A fuse carrier's brass nose swings into this contact, which must pass 100 A for years in salt fog and keep its grip at 6.3 kA; when the fuse melts, the carrier sinks 30 mm and the nose has to slide out endways. From the seat's face and the axis of its M8 bolt, the nose lies 76 mm out and its tip 19 mm up; it is 10.4 mm thick with round edges, and a wedge that is 33.1 mm wide where it is gripped. A 1.3 mm stainless spring lies under and outside the contact and presses each side with about 34 N, a band 38 mm wide inside surrounds both at 58 to 70 mm out, and a 30 mm wide terminal is bolted on top; yearly need, 50,000.

Copper carries the current well but relaxes under load, so the contact only conducts and the stainless spring supplies the force. That allows thin leaves: a U of 0.8 mm copper, stamped in one piece, and greased where it grips.

The leaves are 21 mm wide at the nose, which gives 100 / (2 x 21 x 0.8) = 3.0 A/mm². Nearer the seat they widen to 30 mm. At full width their lower edge would be 34 mm below the nose's tip, more than the carrier's 30 mm of travel. Narrowed, they let go after 25 mm.

Each leaf has a rounded groove that fits the nose's edge. The grooves stand 32.5 mm apart before the spring is fitted, so the nose holds each leaf 0.3 mm further out than it was formed. Narrower necks on either side make it snap in. Beyond them the leaves flare to about 59 mm and catch a nose that comes in off centre. A rivet hole near each tip ties the leaf to its spring.

The spring can't share the contact's outline. Its stiffness is about 7 N/mm at the groove, so 0.3 mm of spread would give only about 2 N a side, not 34 N. That force takes 34 / 7 = 4.9 mm, so the spring's designer is asked to form each leg 4.6 mm further in at the groove; the copper keeps its shape. With the carrier out, the spring draws the leaves in by up to 4.6 mm at the groove and 7 mm at the tips. The flare then still opens to at least 45 mm, enough to catch the 33.1 mm nose.

CAD program (CadQuery, mm):

```python
"""Upper contact. z runs out from the seat's face and x up from the bolt's axis; the spring fills the first 1.3 mm."""

from math import cos, radians, sin, tan
import cadquery as cq

M8_HOLE = 9
SADDLE_W = 30
SADDLE_L = 118
SPRING_T = 1.3
LEAF_T = 0.8
GROOVE_Y, GROOVE_Z, GROOVE_R, GROOVE_FLANK, GROOVE_SLOPE = 18, 76, 6, 9.5, 30
FLARE, FLARE_L, TIP_W, TIP_RIVET = 29, 35, 21, 27
NECK_Y, NECK_RISE = GROOVE_Y - GROOVE_FLANK * sin(radians(GROOVE_SLOPE)), GROOVE_FLANK * cos(radians(GROOVE_SLOPE))
FORK_BEND = 127
TIP_RIVETS = [cq.Location((((SADDLE_W - TIP_W) / 2), s * NECK_Y, GROOVE_Z + NECK_RISE), (-s * FLARE, 0, 0))
              * cq.Location((0, s * SPRING_T, TIP_RIVET), (-s * 90, 0, 0)) for s in (-1, 1)]


def polar(start, length, angle):
    return start[0] + length * cos(radians(angle)), start[1] + length * sin(radians(angle))


def both_sides(half):
    return [(-p[0], *p[1:]) for p in reversed(half)] + half


def rounded(section, points):
    """Lines joined by tangent arcs, from the first point, where the section has arrived, to the last."""
    for begin, end in zip(points[1:-1:2], points[2:-1:2]):
        section = section.lineTo(*begin).tangentArcPoint(end, relative=False)
    return section.lineTo(*points[-1])


def folded(points, t):
    """The section of a bent strip: one face runs through the corners (x, y, radius), and the metal lies t to its left."""
    corners = [cq.Vector(p[0], p[1]) for p in points]
    ways = [(b - a).normalized() for a, b in zip(corners, corners[1:])]
    stations = [(corners[0], ways[0])]
    for corner, point, come, go in zip(corners[1:], points[1:-1], ways, ways[1:]):
        cut = point[2] * tan(come.getAngle(go) / 2)
        stations += [(corner - come * cut, come), (corner + go * cut, go)]
    stations.append((corners[-1], ways[-1]))

    face = [(p.x, p.y) for p, way in stations]
    back = [(p.x - way.y * t, p.y + way.x * t) for p, way in reversed(stations)]
    section = rounded(cq.Workplane("YZ").moveTo(*face[0]), face)
    return rounded(section.lineTo(*back[0]), back).close()


t = LEAF_T

neck = (NECK_Y, GROOVE_Z + NECK_RISE)
leg = [(30, SPRING_T, 8), (30, 18, 9), (19, 41, 10.5), (NECK_Y, GROOVE_Z - NECK_RISE, 8.5), (GROOVE_Y, GROOVE_Z, GROOVE_R),
       (*neck, 8.5), polar(neck, FLARE_L, 90 - FLARE)]
part = folded(both_sides(leg), t).extrude(SADDLE_W / 2, both=True)

back, tip = -SADDLE_W / 2, SADDLE_W / 2 - TIP_W
part = part.cut(
    cq.Workplane("XZ")
    .polyline([(back, 48), (tip, 60), (tip, FORK_BEND), (back, FORK_BEND)])
    .close()
    .extrude(SADDLE_L / 2, both=True)
)
part = part.faces("<Z").workplane(origin=(0, 0, 0)).hole(M8_HOLE)
for rivet in TIP_RIVETS:
    part = part.cut(cq.Workplane(cq.Plane(rivet)).circle(4.1 / 2).extrude(-3))

result = part
```
